Oil for the rod side of a crane-like arm's cylinder has to travel along the outside of its barrel, where rubble can fall on it. Two steel blocks on the barrel face each other, at 175 and 388 mm from the foot pin. Each has a hole 10.1 mm in diameter and 9 mm deep, on one line 49.5 mm from the cylinder's axis, which continues as a 6 mm oil way. The connection carries 20 L/min at up to 230 bar, does not move relative to the barrel, and must stay tight without service. One is fitted per arm, 150 a year.

Because both blocks sit on the same barrel, a straight steel pipe can do the job of a hose, and it stands up to rubble. It is sawn from 10 mm hydraulic tube, which leaves 0.1 mm in the holes for silver brazing.

The wall is 1.5 mm. At 230 bar it sees √3 × 23 × 5² / (5² − 3.5²) = 78 MPa in S355. The 7 mm bore is wider than the oil ways, and 20 L/min passes it at 8.7 m/s, which is brisk but only over a short length.

The length is 229 mm: 213 between the blocks and 8 in each. That leaves 1 mm at the floor of each hole for saw tolerance. The pipe can't be slipped in between blocks that are already fixed, so it is laid on the barrel together with them, and brazed once they are welded. The brazed ring in each block is 251 mm², and pressure on the pipe's end loads it with only about 7 MPa.

The model, in CadQuery:

```python
"""Fold pipe. z = 0 is its end in the block nearer the foot pin, 167 mm from that pin."""

import cadquery as cq

FOLD_BARREL = 476
PIPE_D = 10
PIPE_WALL = 1.5
PIPE_SEAT = 8
PORT_BLOCK_L = 50
PORT_BLOCK_BACK = 38
MANIFOLD_AT = 45
MANIFOLD_L = 130
PIPE_START = MANIFOLD_AT + MANIFOLD_L - PIPE_SEAT


def pipe_length(barrel):
    return barrel - PORT_BLOCK_BACK - PORT_BLOCK_L + PIPE_SEAT - PIPE_START


inside = PIPE_D - 2 * PIPE_WALL
outside = PIPE_D
length = pipe_length(FOLD_BARREL)

result = cq.Workplane("XY").circle(outside / 2).circle(inside / 2).extrude(length)
```
